Clean litter must fall through this part into a pocket behind it, while clumps slide along it toward a bin. It hangs upright in a drum and turns with it. Origin at the drum's centre; x right, y back, z up.
- Litter: 5 kg, grains up to 3 x 15 mm.
- Drum: inside R237 about (0,±20,0), with a soft liner 1.6 mm thick below a rim that crosses z −128 at y 0 and climbs 2.2° toward the back. Near its rim the liner stands upright, R186.4 inside about y −14.6 and 25.4, and an eave of the drum covers the rim: stay 3 mm above it there. Close against both.
- Front jamb, from y −199 to −190, and wall above, with its foot at z −59: both have their face at x −106.5, behind this part.
- Hinge line x −105, z −50: two fixed pivots at y ±120, 6 mm round with flats above and below 3.4 mm apart, free over 10.8 mm.
- Spring hooks, 3 mm thick, at y ±165, z −112 to −98: barbs point 2.5 mm inward and catch at x −103.7; they move 4.5 mm outward.
- Must pull off by hand when raised 90°.
- Urine, washing; 50,000 a year.

A wet part that is washed often and lifted by hand should be light and rustproof: moulded polypropylene, 2.4 mm thick.

Most slots are 7 x 24 mm, so a 3 x 15 mm grain passes with room to tumble; those at the edge are shorter. They run up and down, the way the clumps slide, and the 3 mm webs between them don't catch a clump's edge. A full slot with its round ends opens 157 mm² of each 10 x 27 mm, or 58%. The slots stop about 6 mm or more short of the rim, which leaves a solid border to lie on shell and liner.

So thin a grid would bow under 5 kg. Ribs 12 mm high stiffen it both ways, nine upright and three level, all on the pocket's side, where no clump slides.

Two sleeves turn on the pivots. Each is open upward by 3.8 mm: too narrow for the 6 mm pivot in use, but wide enough for its flats once the sieve is raised level. Two windows, 8 x 20 mm, let the hooks through and give them room to move aside.

The model, in FreeCAD:

```python
"""Sieve. Its rim lies on shell and liner, and its straight front edge on the jamb. Unhooked and raised level, it pulls off its pivots."""

import math
import FreeCAD as App
import Part
from FreeCAD import Vector


def tan(degrees):
    return math.tan(math.radians(degrees))


def leg(hypotenuse, *others):
    return math.sqrt(hypotenuse**2 - sum(v * v for v in others))


SIDES = (-1, 1)
FAR = 700  # beyond every piece
DRAFT = 0.6  # ribs, bosses and hidden walls
SHELL_T, WALL_T, RIB_T = 3, 2.4, 1.6  # outer skins, inner walls, ribs
PLAY = 0.3  # running and slip fits
DRUM_R = 240
BAND = 20  # half the straight band between the two domes
INNER_R = DRUM_R - SHELL_T
SIEVE_X = -105
SIEVE_Z = -50
SIEVE_FRONT_Y = -196
SIEVE_TOP, SIEVE_BAND = 4, 14  # its edge and its first slots, under the hinge
SLOT_W, SLOT_L, SLOT_WEB, SIEVE_MARGIN = 7, 24, 3, 6  # passes grains of 3 x 15
SIEVE_RIBS_Y, SIEVE_RIB_ROWS, SIEVE_RIB_H = range(-160, 161, 40), (0, 2, 4), 12
PIVOT_Y = 120
PIVOT_D = 6
PIVOT_FLAT = 3.4
SLEEVE_D, SLEEVE_L, SLEEVE_PLAY = 11, 10, 0.4
FIN_Y = 165
FIN_Z = (-112, -14)
FIN_T = 3
HOOK_H = 14
HOOK_TRAVEL = 4.5
LINER_RIM_Z, LINER_TILT = -128, 2.2
LINER_T, LINER_FLAT_Z, LINER_R, LINER_Y = 1.6, -227, 188, 5.4  # Shore A 50
LINER_SQUEEZE = 0.5
FRAME_TOP = -LINER_SQUEEZE - LINER_T
EAVE_R = 187
EAVE_CLEAR = 3


def liner_rim(w=0):
    """Placement about the middle of the liner's rim."""
    middle = Vector(0, LINER_Y, LINER_RIM_Z + LINER_Y * tan(LINER_TILT))
    tilt = App.Rotation(Vector(1, 0, 0), LINER_TILT)
    return App.Placement(middle + tilt.multVec(Vector(0, 0, w)), tilt)


def barrel(radius):
    """The drum's form at any radius: two domes and the band between them."""
    band = Part.makeCylinder(radius, 2 * BAND, Vector(0, -BAND, 0), Vector(0, 1, 0))
    domes = [Part.makeSphere(radius, Vector(0, s * BAND, 0), Vector(0, s, 0), 0, 90, 360) for s in SIDES]
    return band.multiFuse(domes)


def slot_wire(half, radius, z=0):
    """A slot's outline in (x, y), lengthwise in y, with its round ends centred at -half and half."""
    a, b = Vector(radius, -half, z), Vector(radius, half, z)
    c, d = Vector(-radius, half, z), Vector(-radius, -half, z)
    return Part.Wire([
        Part.LineSegment(a, b).toShape(),
        Part.Arc(b, Vector(0, half + radius, z), c).toShape(),
        Part.LineSegment(c, d).toShape(),
        Part.Arc(d, Vector(0, -half - radius, z), a).toShape(),
    ])


def blade(x, y, z, size_y, size_z, height):
    """A rib standing toward -x, thinning toward its free edge."""
    wires = []
    for h in (0, height):
        dy = size_y / 2 - h * tan(DRAFT)
        dz = size_z / 2 - h * tan(DRAFT)
        corners = [Vector(x - h, y + i * dy, z + j * dz) for i, j in ((-1, -1), (1, -1), (1, 1), (-1, 1))]
        wires.append(Part.makePolygon(corners + corners[:1]))
    return Part.makeLoft(wires, True, True)


def span(xs=(-FAR, FAR), ys=(-FAR, FAR), zs=(-FAR, FAR)):
    """The room between limits."""
    return Part.makeBox(*(abs(b - a) for a, b in (xs, ys, zs)), Vector(min(xs), min(ys), min(zs)))


def liner_body(inset):
    """The liner's bowl, or what lies so far inside it."""
    radius = LINER_R - inset + (EAVE_CLEAR - FRAME_TOP) * tan(1)
    depth = DRUM_R / 2
    body = Part.makeLoft([slot_wire(BAND, radius), slot_wire(BAND, radius - depth * tan(1), -depth)], True, True)
    body = body.transformed(liner_rim(EAVE_CLEAR).toMatrix())
    body = body.common(barrel(INNER_R - inset))
    return body.common(span(zs=(LINER_FLAT_Z + inset, FAR)))


def sieve_slots():
    """The (y, z) of the slots by their length. They run the way that the clumps slide and end a margin short of the rim."""
    back = WALL_T / 2 - SIEVE_X
    slots = {}
    for y in ((k + 0.5) * (SLOT_W + SLOT_WEB) for k in range(-19, 22)):
        foot = -leg(leg(INNER_R - LINER_T, back) - SIEVE_MARGIN, max(abs(y) - BAND, 0)) + SLOT_W / 4
        if abs(y) + SLOT_W / 2 > BAND + leg(EAVE_R, back) - SIEVE_MARGIN:
            foot = max(foot, LINER_RIM_Z + y * tan(LINER_TILT) + EAVE_CLEAR + SIEVE_MARGIN)
        for row in range(6):
            top = SIEVE_Z - SIEVE_BAND - row * (SLOT_L + SLOT_WEB)
            length = min(SLOT_L, (top - foot) // 4 * 4)
            beside_hook = 0 <= abs(y) - FIN_Y < 2 * SLOT_W and top - length < FIN_Z[0] + HOOK_H < top
            if length > SLOT_W + 1 and not beside_hook:
                slots.setdefault(length, []).append((y, top - length / 2))
    return slots


def sleeve_bore(s, length):
    """A sleeve's bore, and the throat that passes the pivot's flats."""
    y = s * PIVOT_Y - length / 2
    bore = Part.makeCylinder(PIVOT_D / 2 + SLEEVE_PLAY / 2, length, Vector(SIEVE_X, y, SIEVE_Z), Vector(0, 1, 0))
    width = PIVOT_FLAT + SLEEVE_PLAY
    throat = Part.makeBox(width, length, SLEEVE_D / 2 + 1, Vector(SIEVE_X - width / 2, y, SIEVE_Z))
    return bore.fuse(throat)


back = SIEVE_X - WALL_T / 2
rows = [SIEVE_Z - SIEVE_BAND + SLOT_WEB / 2 - k * (SLOT_L + SLOT_WEB) for k in SIEVE_RIB_ROWS]
sieve = span((back, back + WALL_T), (SIEVE_FRONT_Y, DRUM_R + BAND), (-DRUM_R, SIEVE_Z - SIEVE_TOP))
# Ribs on the pocket's side
ribs = [blade(back, y, rows[0] - DRUM_R / 2, RIB_T + 0.1, DRUM_R, SIEVE_RIB_H) for y in SIEVE_RIBS_Y]
ribs += [blade(back, 0, z, SIEVE_RIBS_Y[-1] - SIEVE_RIBS_Y[0], RIB_T + 0.1, SIEVE_RIB_H) for z in rows]
sieve = sieve.multiFuse(ribs).removeSplitter()
sieve = sieve.common(barrel(INNER_R - PLAY))
below_rim = span(zs=(-FAR, 0)).transformed(liner_rim(EAVE_CLEAR).toMatrix())
sieve = sieve.cut(below_rim.cut(liner_body(LINER_T))).removeSplitter()

openings = []
upright = App.Rotation(Vector(1, 1, 1), 120)  # x, y, z to y, z, x
for length, places in sieve_slots().items():
    slot = Part.Face(slot_wire((length - SLOT_W) / 2, SLOT_W / 2)).extrude(Vector(0, 0, WALL_T))
    for y, z in places:
        openings.append(slot.transformed(App.Placement(Vector(back, y, z), upright).toMatrix()))
# Windows for the hooks
for s in SIDES:
    width, height = FIN_T + HOOK_TRAVEL + 2 * PLAY, HOOK_H + 6
    y, z = s * (FIN_Y + HOOK_TRAVEL / 2), FIN_Z[0] + HOOK_H / 2
    window = Part.makeBox(WALL_T, width, height, Vector(back, y - width / 2, z - height / 2))
    openings.append(window.makeFillet(1, [e for e in window.Edges if e.BoundBox.XLength > WALL_T / 2]))
sieve = sieve.cut(openings)

# Sleeves, open upward
for s in SIDES:
    sleeve = Part.makeCylinder(SLEEVE_D / 2, SLEEVE_L, Vector(SIEVE_X, s * PIVOT_Y - SLEEVE_L / 2, SIEVE_Z), Vector(0, 1, 0))
    sieve = sieve.fuse(sleeve).cut(sleeve_bore(s, SLEEVE_L))

result = sieve.removeSplitter()
Part.show(result)
```
